The middle of an ATV's front drive shaft, which carries torque between two forged yokes.

- Each yoke, in S355, ends in a spigot 12.02 mm across and 20 mm long. Around the spigot's root is a flank that leans back 15 degrees from square and reaches 27 mm across.
- The two spigot roots face each other, 296 mm apart.
- The joint to the yokes must carry the full torque and hold their angle for life.
- Peak torque is 311 N m, both ways, with up to 83 N m of bending at the ends.
- It turns in a passage 24 mm across and needs 1 mm of air all round. Expect 0.25 mm of run-out.
- Mud, salt and stones.
- 20,000 a year.

The passage sets the outside. At 22 mm, run-out would leave 0.9 mm of air, so the tube is 21 mm.

It is cold-drawn S355, which welds to the yokes. The wall is 5 mm, and the ends are bored to 12 mm, 0.02 mm tight on the spigots. There the shear is 311,000 × 10.5 / 17,060 = 191 MPa. With 102 MPa of bending this makes 347 MPa equivalent, just under the yield of 355: a thin margin, accepted for the room.

A length of 292 mm leaves a 2 mm root gap at each end. The ends are bevelled by 35 degrees, which with the yoke's 15 opens a 50 degree groove, so the weld can reach the spigot through the whole wall. The bevel starts 0.8 mm outside the bore, to leave a small root face. The bores are 20 mm deep for 18 mm of spigot, so the spigot never bottoms. Each mouth has a 0.3 mm chamfer to start it.

The part in CadQuery (millimetres):

```python
"""Tube."""

from math import radians, tan
import cadquery as cq

CENTRES = 390  # between the centres of the universal joints at the shaft's two ends
ROOT_AT = 47  # from a joint's centre to the root of its yoke's spigot
ROOT_GAP = 2
ROOT_FACE = 0.8
BEVEL = 35
SPIGOT_D = 12
SPIGOT_L = 18
TUBE_AT = ROOT_AT + ROOT_GAP
TUBE_D, TUBE_L = 21, CENTRES - 2 * TUBE_AT
TUBE_WALL, TUBE_BORED, TUBE_CHAMFER = 5, SPIGOT_L + 2, 0.3


def tube_end():
    """The tube's end as (radius, z) from its face: the mouth's chamfer, the root face and the bevel."""
    r, root = SPIGOT_D / 2, SPIGOT_D / 2 + ROOT_FACE
    return [(r, -TUBE_CHAMFER), (r + TUBE_CHAMFER, 0), (root, 0), (TUBE_D / 2, (root - TUBE_D / 2) * tan(radians(BEVEL)))]


half, bore = TUBE_L / 2, TUBE_D / 2 - TUBE_WALL
profile = [
    (TUBE_D / 2, 0),
    *[(r, half + z) for r, z in tube_end()[::-1]],
    (SPIGOT_D / 2, half - TUBE_BORED),
    (bore, half - TUBE_BORED),
    (bore, 0),
]
tube = (
    cq.Workplane("XZ")
    .polyline(profile)
    .close()
    .revolve(360, (0, 0, 0), (0, 1, 0))
    .mirror("XY", union=True)
)

result = tube
```
